One side of a robot's wrist turns on a reducer. This part carries the other side, and a drive shaft runs through it.

Datum: the wrist body's side face, z outward. The body has a 41 H7 bore and four M4 threads on a 50 mm circle. In the forearm round it sit a lip seal for 60 mm, from z = 1.5 to 8.5, and a ball bearing 60 x 78 x 10, from z = 9 to 19. The drive shaft carries two ball bearings 10 x 22 x 6, at z = -7 to -1 and 19 to 25, and between them a 12 mm track for a 12 x 19 x 5 seal. A pulley begins at z = 31.

The forearm's 170 N m peak, over 94 mm between the wrist's supports, puts 1.8 kN on the large bearing. IP67, greased inside. 500 a year.

Almost everything here is round and shares one axis, so it is turned from C45, drilled for its screws and ground where fits and seals need it.

A 40.96 mm pilot, 7 mm long, centres it in the wrist body. One ground diameter of 60.01 mm then serves both the seal and the bearing: a light press for the inner ring, and a track without turning marks for the lip. A 65 mm rim outside holds the inner ring and stays clear of the outer one.

Inside, each end has a 22 mm seat for a shaft bearing. The shoulders between them are 19.9 mm apart and the bearings 20, which leaves 0.1 mm of end float. The 19 mm seat for the shaft's seal lies next to the inner bearing.

Four M4 screws pass right through, with sunk heads. At about 6 kN each and 0.15 friction they hold 3.6 kN, twice the load, before the pilot helps.

The part in FreeCAD (millimetres):

```python
"""Trunnion. z = 0 is the pilot's inner end; the brief's datum, the wrist body's side face, lies at z = 7 here."""

import math

import FreeCAD as App
import Part
from FreeCAD import Vector

MIDDLE = (0, 0)
LEAD_IN = 0.5
PLAY, SLIP, PRESS = 0.04, 0.02, 0.02  # on a diameter: clearance, a hub's clearance, and interference
CLEAR = {3: 3.4, 4: 4.5, 5: 5.5, 6: 6.6, 8: 9, 10: 11, 16: 18}


def polar(r, angle, about=MIDDLE):
    return about[0] + r * math.cos(math.radians(angle)), about[1] + r * math.sin(math.radians(angle))


def circle_of(count, pcd, first=0, about=MIDDLE):
    return [polar(pcd / 2, first + 360 * k / count, about) for k in range(count)]


J5_BEARING = (60, 78, 10)
SHAFT_BEARING = (10, 22, 6)
END_FLOAT = 0.1  # inner rings are pressed on at the bench; outer rings slide into their bores
BEVEL_ROOM = 41
TRUNNION_SPOTS = circle_of(4, 50, 45)
BEVEL_SEAL, BEVEL_SEAL_Z = (12, 19, 5), 7

# (diameter, end level) of each step
TRUNNION_OUTSIDE = [(BEVEL_ROOM - PLAY, 7), (J5_BEARING[0] + PRESS / 2, 26), (65, 32)]
TRUNNION_INSIDE = [(SHAFT_BEARING[1] + SLIP / 2, 6), (BEVEL_SEAL[1], BEVEL_SEAL_Z + BEVEL_SEAL[2]),
                   (17, 26 - END_FLOAT), (SHAFT_BEARING[1] + SLIP / 2, 32)]
# (diameter, spots, top, floor) of each set of holes
TRUNNION_CUTS = [(8, TRUNNION_SPOTS, 32, 27), (CLEAR[4], TRUNNION_SPOTS, 27, 7)]


def spun(corners):
    """Corners (r, z) revolved about Z."""
    points = [Vector(r, 0, z) for r, z in corners]
    face = Part.Face(Part.makePolygon(points + points[:1]))
    return face.revolve(Vector(0, 0, 0), Vector(0, 0, 1), 360)


def stepped(steps, inward):
    """Corners (r, z) of a stepped outside or bore, with a lead-in on each edge that stands out."""
    sign, corners, start = -1 if inward else 1, [], 0
    for k, (d, end) in enumerate(steps):
        r = d / 2
        proud = [not 0 <= j < len(steps) or sign * (d - steps[j][0]) > 2 * LEAD_IN for j in (k - 1, k + 1)]
        corners += [(r - sign * LEAD_IN, start), (r, start + LEAD_IN)] if proud[0] else [(r, start)]
        corners += [(r, end - LEAD_IN), (r - sign * LEAD_IN, end)] if proud[1] else [(r, end)]
        start = end
    return corners


outside = stepped(TRUNNION_OUTSIDE, False)
inside = stepped(TRUNNION_INSIDE, True)
shape = spun(outside + inside[::-1])

for d, spots, top, floor in TRUNNION_CUTS:
    for x, y in spots:
        shape = shape.cut(Part.makeCylinder(d / 2, top - floor, Vector(x, y, floor)))

result = shape
Part.show(result)
```
